- Front half of a shoulder guard on a toy robot's left arm. It is what a child grips to turn the arm, against 40 N mm of friction.
- Datum: the shoulder joint's centre; x outward along its axis, y up, z forward from the arm's seam (mm).
- Upper arm: passes through the guard, front face at z 5. Between x 13 and 28 it reaches at most y 8.3 and −8.2. A 6.8 hole runs through it at (18.6, 3.2).
- Rear half of the guard: meets this one at z 0. At (18.6, 3.2) it has a 4.55 recess, 0.8 deep and ending at z −2.1, then a 2.4 hole through a 1.6 floor. At (23.8, 13.8) it has a 1.75 socket, 2.2 deep.
- Torso: stands out to x 3.4; the arm turns fully past it.
- Forearm: above y −12 it stays beyond x 33.
- No fastener may show from the front.
- 200,000 a year.

The guard must grip the arm and look clean from the front. So everything that fastens it comes from behind.

It is an ABS shell with 1.25 mm side walls, open at the seam. Where the upper arm passes through the walls, the openings follow its outline with 0.1 mm of play, so the guard turns the arm by its shape and does not load the fastening. In depth the pocket's floor lies at z 5.1, 0.1 mm clear of the arm's front face. At z 5 the two would touch, and an arm moulded slightly thick would hold the seam open. The deeper pocket still leaves 1.25 mm of wall under the sunk field.

A 4.4 mm boss runs through the arm's hole to 2.1 mm behind the seam, and its last 0.8 mm nests in the rear half's recess. An ST2.2 × 8 screw from behind finds 6.4 mm of plastic in its 1.75 mm pilot, which ends blind under the front face. A 1.6 mm peg at the upper corner stops the halves from twisting about the screw.

The outline stays between x 5.9 and 31.9, clear of torso and forearm. The raised triangle is cored from behind, to keep its wall near that of the rest. Small ribs along the top and outer edges give fingers a hold.

CAD program (FreeCAD, mm):

```python
"""Left armour front."""

import FreeCAD as App
import Part
from FreeCAD import Vector
from math import asin, degrees, radians, tan

WALL = 1.2
DRAFT = 1
RIB_DRAFT = 0.6
PEG_D, PEG_LENGTH, PEG_BOSS_D = 1.6, 1.8, 3.5
PILOT_D, PILOT_DEPTH = 1.75, 6.9
BOSS_D = 4.4
ARM_JOINT = 2.1  # how far an arm's boss reaches into the rear half
ARM_DEPTH = 5
POCKET_DEPTH = ARM_DEPTH + 0.1  # so that an arm moulded slightly thick doesn't hold the seam open
ARM_OUTLINE = [(0.3, -6.3), (7, -5.7), (13, -4.2), (16, -4.2), (19.5, -8.2), (23, -8.2), (25, -7), (36.5, -7),
               (36.5, -0.6), (28.5, 2), (23.5, 8.3), (15, 8.3), (12, 6.5), (0.3, 6.5)]
ARMOUR_DEPTH, ARMOUR_SCREW, ARMOUR_PEG = 6.9, (18.6, 3.2), (23.8, 13.8)
ARMOUR_OUTLINE = [(5.9, 10, 0.8), (16.4, -10.2, 1.5), (21.8, -7.5, 1), (22.5, -3.3), (29.5, -0.2, 0.6), (29.3, 2.3),
                  (31.9, 5.2, 1.5), (25.8, 19, 2.2), (8.8, 14.8, 1.5), (9.2, 11.4)]


def inset(points, by):
    """An outline moved inward, with mitred corners."""
    ring = [Vector(p[0], p[1], 0) for p in points]
    way = 1 if sum(a.cross(b).z for a, b in zip(ring, ring[1:] + ring[:1])) > 0 else -1
    moved = []
    for k, point in enumerate(ring):
        a = (point - ring[k - 1]).normalize()
        b = (ring[(k + 1) % len(ring)] - point).normalize()
        mitre = point + Vector(-a.y - b.y, a.x + b.x, 0) * (way * by / (1 + a.dot(b)))
        moved.append((mitre.x, mitre.y))
    return moved


def facets(*levels):
    """A flat-sided loft through two (Z, outline) levels with the same number of corners."""
    low, high = [[Vector(p[0], p[1], z) for p in points] for z, points in sorted(levels, key=lambda level: level[0])]
    if sum(a.cross(b).z for a, b in zip(low, low[1:] + low[:1])) < 0:
        low, high = low[::-1], high[::-1]
    # every face is wound to look outward
    sides = [low[::-1], high]
    for k in range(len(low)):
        sides.append([low[k - 1], low[k], high[k], high[k - 1]])
    solid = Part.Solid(Part.Shell([Part.Face(Part.makePolygon(side + side[:1])) for side in sides]))
    if solid.Volume < 0:
        solid.reverse()
    return solid


def round_end(solid, z, radius):
    """Round the edges that lie at height z."""
    return solid.makeFillet(radius, [e for e in solid.Edges if abs(e.CenterOfMass.z - z) < 1e-4])


def pad(points, z0, z1, lean=DRAFT, edge=0):
    """An outline extruded from z0 to z1, narrowing by its draft, with its corners and its far edge rounded."""
    solid = facets((z0, points), (z1, inset(points, abs(z1 - z0) * tan(radians(lean)))))
    for x, y, radius in (p for p in points if len(p) > 2):
        corner = Part.Vertex(x, y, z0)
        upright = [e for e in solid.Edges if abs(e.Vertexes[0].Z - e.Vertexes[-1].Z) > 0.9 * abs(z1 - z0)]
        solid = solid.makeFillet(radius, [min(upright, key=lambda e: e.distToShape(corner)[0])])
    return round_end(solid, z1, edge) if edge else solid


def post(at, d, z0, z1, lean=DRAFT, edge=0):
    """A round boss or core pin, d across at z0, narrowing toward z1, where its edge may be rounded."""
    length = abs(z1 - z0)
    solid = Part.makeCone(d / 2, d / 2 - length * tan(radians(lean)), length,
                          Vector(at[0], at[1], z0), Vector(0, 0, 1 if z1 > z0 else -1))
    return round_end(solid, z1, edge) if edge else solid


def dome(at, d, z, height):
    """A rivet head, d across where it stands on z."""
    radius = (d * d / 4 + height * height) / (2 * height)
    sunk = degrees(asin(1 - (height + 0.4) / radius))
    return Part.makeSphere(radius, Vector(at[0], at[1], z + height - radius), Vector(0, 0, 1), sunk, 90, 360)


top = ARMOUR_DEPTH
skin = pad(ARMOUR_OUTLINE, 0, top, edge=0.5)

# grip ribs on the top and outer edges
ribs = []
for start, end in (((11.5, 15.3), (23.2, 18.2)), ((26.6, 16.7), (30.4, 8.1))):
    run = Vector(end[0] - start[0], end[1] - start[1], 0)
    count = round(run.Length / 1.9)
    ribs += [post((start[0] + run.x * k / count, start[1] + run.y * k / count), 1.4, 0, 4.5, 2)
             for k in range(count + 1)]
skin = skin.multiFuse(ribs).removeSplitter()

# raised triangular plate with a sunk triangle, and the sunk field with two rivets and a small triangle
skin = skin.fuse(pad([(10, 14.3, 0.8), (10.2, 12.6, 0.6), (28.6, 3.6, 1), (30.8, 5.6, 1), (25.3, 18.1, 1.8)],
                     top - 0.1, top + 1.2, 25)).removeSplitter()
skin = skin.fuse(pad([(16.8, 13.9, 0.5), (27, 8.6, 0.5), (24, 15.8, 0.9)], top + 1.1, top + 1.7, 25)).removeSplitter()
skin = skin.cut(pad([(20.3, 13.4), (25, 11), (23.5, 14.4)], top + 1.8, top + 1.3, 30))
skin = skin.cut(pad([(8.3, 9), (17.1, -7.7), (20.3, -6.2), (21.1, -2.1), (27.6, 0.7), (27.3, 2.5), (11.8, 10.2)],
                    top + 0.1, top - 0.55, 25))
skin = skin.multiFuse([dome((15.4, 4.6), 4.2, top - 0.55, 1.1), dome((21.3, 2), 4.2, top - 0.55, 1.1),
                       pad([(15.4, 0.6), (17.7, -4.6), (19.4, -1.4)], top - 0.6, top, 30)]).removeSplitter()

half = skin
for pocket in (pad(inset(ARMOUR_OUTLINE, WALL + 0.05), 0, POCKET_DEPTH),
               pad([(12, 13.3), (28.8, 5.3), (24.6, 16.6)], ARM_DEPTH - 0.1, ARMOUR_DEPTH - 0.3, 10),
               pad(inset(ARM_OUTLINE, -0.1), 0, POCKET_DEPTH),
               pad([(18.6, -11), (24, -11), (24, -7), (18.6, -7)], 0, POCKET_DEPTH)):
    half = half.cut(pocket)

# screw boss and its pilot hole
half = half.fuse(post(ARMOUR_SCREW, BOSS_D, -ARM_JOINT, ARM_DEPTH + 0.5, -RIB_DRAFT)).removeSplitter()
half = half.cut(post(ARMOUR_SCREW, PILOT_D, -ARM_JOINT, -ARM_JOINT + PILOT_DEPTH, RIB_DRAFT))

# boss with a locating peg
half = half.fuse(post(ARMOUR_PEG, PEG_BOSS_D, 0, ARMOUR_DEPTH, -RIB_DRAFT))
half = half.fuse(post(ARMOUR_PEG, PEG_D, 0, -PEG_LENGTH, 2, edge=0.3))

result = half.removeSplitter()
Part.show(result)
```
